The same small link joins handle to mechanism in two devices of a consumer unit, four times per unit or 200,000 times a year, and turns freely at both ends while the handles swing by up to 90°. Its two axes are 13.3 mm apart. In a residual current device it runs from a 1.9 mm eye in the handle's drum to a 2.0 mm eye in a latch plate 1 mm thick, with the case wall 2.5 mm from the drum's side, and thrusts with up to 89 N by estimate; in the main switch it joins 1.9 mm eyes in a crank 1.4 mm thick and a slider 2.4 mm thick, under a lower load.

Both ends need a pin, and a wire staple gives link and pins in one piece, so the link is bent from 1.8 mm wire. That diameter leaves 0.1 mm of play in the 1.9 mm eyes.

The thrust acts on the legs, to one side of the wire between them. Taken at the middle of a straight leg, the lever is 3.35 mm: 89 × 3.35 = 298 N·mm, and over a section modulus of 0.573 mm³ that is 520 MPa, to which the thrust itself adds 35 MPa. Spring-hard 301 stainless carries this; soft wire would bend. Wire of 1.2 mm would see about 1,750 MPa.

Each leg has 3.1 mm of straight length, so it passes right through the 2.4 mm slider with 0.7 mm to spare.

The bends have a radius of 1.8 mm at the wire's middle. At the drum the bend starts 0.3 mm inside the eye, where its inner side has left the leg's line by only 0.05 mm, within the 0.1 mm of play. The wire then stands 1.8 + 0.9 − 0.3 = 2.4 mm out from the drum and clears the case wall by 0.1 mm; a wider bend would rub.

CAD program (CadQuery, mm):

```python
"""Heavy link."""

import cadquery as cq

LINK_LEG = 3.1
link = 13.3
wire = 1.8
bend = 1.8

leg = LINK_LEG + bend
path = (
    cq.Workplane("XZ")
    .moveTo(0, -leg)
    .lineTo(0, -bend)
    .tangentArcPoint((bend, 0), relative=False)
    .lineTo(link - bend, 0)
    .tangentArcPoint((link, -bend), relative=False)
    .lineTo(link, -leg)
)
staple = cq.Workplane("XY", origin=(0, 0, -leg)).circle(wire / 2).sweep(path)

result = staple
```
